Two horizontal guard rails, 32 mm tubes, run along each side of a vehicle's body, and this bracket holds both. The datum is the middle between two M8 threads in the body's wall, 30 mm above and below it. The rails' axes lie 70 mm above and below and 81 mm out from the shims under the bracket. The rails are welded on first, and the finished cage is then bolted to a welded body, so the threads may be 2 mm out in any direction. At half of the places a sheet panel is also fixed, its back flush with the rails' outside, by two M5 screws 47 mm along the body and 40 mm above and below. A person leaning on a rail loads one bracket with 1 kN downward, or with 250 N along the body. It lives outdoors in sand; 160 a year.

One folded piece of 3 mm S235 does all three jobs: foot, web and panel tab.

- **Web:** stands upright between body and rails, 140 mm high. 1 kN at 81 mm bends it by 81 N m: 8 MPa in the web, about 120 in the foot beside the washers. 250 N along the body gives 20 N m on 210 mm³, or 96 MPa. Yield is 235.
- **Rail seats:** quarter-round notches of 32.2 mm at the two outer corners. The rails are laid in from outside and welded, with no threading through holes.
- **Foot:** 45 mm wide, with 13 mm holes for the M8 screws. This leaves 2.5 mm each way for welding errors, and thick washers bridge the holes.
- **Tab:** folded the opposite way, 97 mm out, where its face is flush with the rails. Its two 6.4 mm holes take pressed-in M5 nuts.

Every place gets the same bracket, and the tab stays empty where no panel ends. One cutting file and two bends cover all eight.

The model, in FreeCAD:

```python
"""Rail bracket. The foot lies on its shim at x = 0; the web stands out to the rails, and a tab between them takes the side panel.
y runs along the body from the web's face, so the middle between the two M8 threads is at y = 27, z = 0."""

import math
import FreeCAD as App
import Part
from FreeCAD import Vector

X = Vector(1, 0, 0)
Y = Vector(0, 1, 0)
BOTH = (-1, 1)
CLINCH_HOLE = {4: 5.4, 5: 6.4}
BRACKET_T = 3
BODY_X = 622
RAIL_D = 32
RAIL_X = 705
RAIL_Z = (777, 917)
RAIL_MID = sum(RAIL_Z) / 2
SIDE_PANEL_Y, BRACKET_FOOT, BRACKET_SCREW, BRACKET_RISE = 490, 45, 27, 30
SIDE_PANEL_SCREW_Y = 470
SIDE_PANEL_SCREW_Z = (-40, 40)
RAIL_SHIM_T = 2
BRACKET_HOLE = 13
BRACKET_X = BODY_X + RAIL_SHIM_T


def sin(angle):
    return math.sin(math.radians(angle))


def cos(angle):
    return math.cos(math.radians(angle))


def arc(centre, radius, start, end):
    """An arc about z from the start angle to the end angle."""
    points = [centre + Vector(cos(a), sin(a), 0) * radius for a in (start, (start + end) / 2, end)]
    return Part.Arc(*points).toShape()


def holes(points, way, diameter, reach=12):
    """Holes through the wall at the points."""
    return [Part.makeCylinder(diameter / 2, 2 * reach, p - way * reach, way) for p in points]


reach, h, tab = RAIL_X - BRACKET_X, RAIL_MID - RAIL_Z[0], 50
face = reach + RAIL_D / 2
inner = 3
outer = inner + BRACKET_T


def line(*points):
    return Part.makePolygon([Vector(x, y, -h) for x, y in points]).Edges


# The folded sheet from the side: foot, web and tab
foot_bend = Vector(outer, inner, -h)
tab_bend = Vector(face - outer, -outer, -h)
profile = Part.Wire([
    arc(foot_bend, outer, 180, 270),
    *line((outer, -BRACKET_T), (face - outer, -BRACKET_T)),
    arc(tab_bend, inner, 90, 0),
    *line((face - BRACKET_T, -outer), (face - BRACKET_T, -30), (face, -30), (face, -outer)),
    arc(tab_bend, outer, 0, 90),
    *line((face - outer, 0), (outer, 0)),
    arc(foot_bend, inner, 270, 180),
    *line((BRACKET_T, inner), (BRACKET_T, BRACKET_FOOT), (0, BRACKET_FOOT), (0, inner)),
])
bracket = Part.Face(profile).extrude(Vector(0, 0, 2 * h))

# Past the rails' middle only the tab's width stays
cuts = [Part.makeBox(RAIL_D, 2 * RAIL_D, h, Vector(reach, -RAIL_D, z)) for z in (-tab - h, tab)]
cuts += holes([Vector(reach, 0, s * h) for s in BOTH], Y, RAIL_D + 0.2)
cuts += holes([Vector(0, BRACKET_SCREW, s * BRACKET_RISE) for s in BOTH], X, BRACKET_HOLE)
cuts += holes([Vector(face, SIDE_PANEL_SCREW_Y - SIDE_PANEL_Y, z) for z in SIDE_PANEL_SCREW_Z], X, CLINCH_HOLE[5])
for tool in cuts:
    bracket = bracket.cut(tool)

result = bracket.removeSplitter()
Part.show(result)
```
